A cabinet door 700 mm long, folded from 1.5 mm steel, stops at full opening by pressing its heel flange on three hinges; a hard push puts 1,770 N on the flange's edge at each hinge and as much on its pin. This part spreads those loads along the door. Take the datum on the door's inside face, over the pin line at mid length: the flange's inside face is at y = 7 mm and its edge 14 mm deep, with a 1.5 mm radius in the corner, a stiffening channel 660 mm long begins at y = -19, and the end flanges' inside faces are at x = ±348.5. At x = 0 and ±275 fixed knuckles 32 mm wide surround pins 7 mm deep with 7.5 mm heads, and brackets on the door end at y = -5.5. It is coated with the door, indoors; 1,200 a year.

Door panel and flange both bend beside the hinges, so the doubler is an angle that lines both. It is 2.5 mm S355, cut by laser and bent. At the stop the hinges push the flange outward, off the doubler, so the doubler is welded to the door along both edges, without a break beside each hinge. Even if the layers still slide on each other between the welds, their bending strength at full yield goes with thickness squared: 6.25 added to the door's 2.25 makes nearly four times.

The flat leg runs from the channel's edge to the heel, 26 mm, and the other leg stands 13.5 mm deep against the flange. That is 0.5 mm short of the flange's edge, which leaves a step for the weld. The notches keep the leg off the hinges, so the door itself makes the stop. Its bend clears the door's corner and its sheet the pins' heads.

Three notches 38 mm wide leave 3 mm on each side of the knuckles and start at y = -5.5, where the hinge brackets can be welded to their edge. The angle is 660 mm long, and its flat leg runs on to 694 mm to reach the door's ends.

The part in CadQuery (millimetres):

```python
"""Door doubler. Spreads the load of the hinges along the door, and backs its flange on both sides of each. Origin: on the door, over the pins."""

import cadquery as cq

BOX_L = 700
BOX_W = 508
SHEET, BEND_R = 1.5, 1.5  # the door's thickness, and the inside radius of its bends
FOLD = SHEET + BEND_R  # outside radius of its bends
STIFFENER_L = 660
STIFFENER_W = 25
STIFFENER_Y = 214
DOUBLER_T, DOUBLER_LEG, DOUBLER_NOTCH = 2.5, 13.5, 38  # lines the door from the stiffener to its heel
HINGE_IN = 8.5  # from the door's face and side to the pin
HINGE_Y = BOX_W / 2 - HINGE_IN
HINGE_XS = (-275, 0, 275)
LUG_EAR = 5.5

start, end, mid = STIFFENER_Y + STIFFENER_W / 2 - HINGE_Y, HINGE_IN - SHEET - 2 * DOUBLER_T, DOUBLER_T / 2

plate = (
    cq.Workplane("XY")
    .center(0, (start + end) / 2)
    .rect(BOX_L - 2 * FOLD, end - start)
    .extrude(-DOUBLER_T)
    .edges("|Z")
    .fillet(mid)
)
leg = (
    cq.Workplane("YZ")
    .moveTo(-LUG_EAR, 0)
    .lineTo(end, 0)
    .tangentArcPoint((2 * DOUBLER_T, -2 * DOUBLER_T))
    .lineTo(HINGE_IN - SHEET, -DOUBLER_LEG)
    .hLine(-DOUBLER_T)
    .vLineTo(-2 * DOUBLER_T)
    .tangentArcPoint((-DOUBLER_T, DOUBLER_T))
    .hLineTo(-LUG_EAR)
    .close()
    .extrude(STIFFENER_L / 2, both=True)
)
notches = (  # notches round the knuckles
    cq.Workplane("XY")
    .pushPoints([(x, DOUBLER_NOTCH / 2 - LUG_EAR) for x in HINGE_XS])
    .rect(DOUBLER_NOTCH, DOUBLER_NOTCH)
    .extrude(-DOUBLER_LEG)
    .edges("|Z")
    .fillet(mid)
)

result = plate.union(leg).cut(notches)
```
